A hollow M8 × 1.25 adjuster sets the free play of a motorcycle clutch cable. Vibration must not turn it, so a ring on its thread is run down by hand against the bracket.

Requirements:
- bear on the flat end of the bracket's arm, which is 12 mm high, rounded at its edges and centred on the thread;
- leave the adjuster its travel: of 23 mm below its head, 10 mm is travel and 6 mm must stay in the bracket, so the ring has 7 mm at most;
- let a 2 mm inner wire in from the side, as the cable's nipples don't come off;
- be turned by bare or gloved fingers, without tools;
- resist rain, mud and washing.

The cable pushes the adjuster toward the bracket with 300 N. 100,000 rings a year for a low-priced spare.

Fingers alone must tighten this ring, so its diameter matters most. At 16.5 mm it stands 2.25 mm proud of the bracket's arm above and below, where the fingers can reach its ribs.

It is 4.5 mm thick. That gives 3.6 pitches of thread to jam against and stays well inside the 7 mm allowed, so the adjuster keeps more of its travel.

A 3 mm slit from the bore to the rim passes the 2 mm wire. Turned out of line with the other slits, it also helps to keep the wire in. Both end faces are flat and chamfered at the rim, so the ring works either way round.

C10C steel is cold formed like a nut, knurled and tapped, then slit last so that the tap cuts in a closed ring. Dark zinc plating protects it.

The model, in CadQuery:

```python
"""Lock ring."""

import cadquery as cq

SLIT = 3  # passes an inner wire of up to 2 mm
M8 = 8
LOCK_D, LOCK_T, LOCK_RIBS = 16.5, 4.5, 40
KNURL, CHAMFER = 0.3, 0.6


def knurled_barrel(diameter, ribs, length):
    """A chamfered cylinder with a straight knurl, from z = 0 up."""
    barrel = cq.Workplane("XY").circle(diameter / 2).extrude(length).edges("%CIRCLE").chamfer(CHAMFER)
    groove = (
        cq.Workplane("XY")
        .polyline([(-KNURL, 0), (KNURL, -2 * KNURL), (KNURL, 2 * KNURL)])
        .close()
        .extrude(length)
        .val()
    )
    grooves = (
        cq.Workplane("XY")
        .polarArray(diameter / 2, 180 / ribs, 360, ribs)
        .eachpoint(lambda loc: groove.moved(loc))
    )
    return barrel.cut(grooves)


slit = cq.Workplane("XY").box(LOCK_D, SLIT, 2 * LOCK_T, centered=(False, True, True))

result = (
    knurled_barrel(LOCK_D, LOCK_RIBS, LOCK_T)
    .faces(">Z")
    .workplane(origin=(0, 0, LOCK_T))
    .hole(M8)
    .cut(slit)
)
```
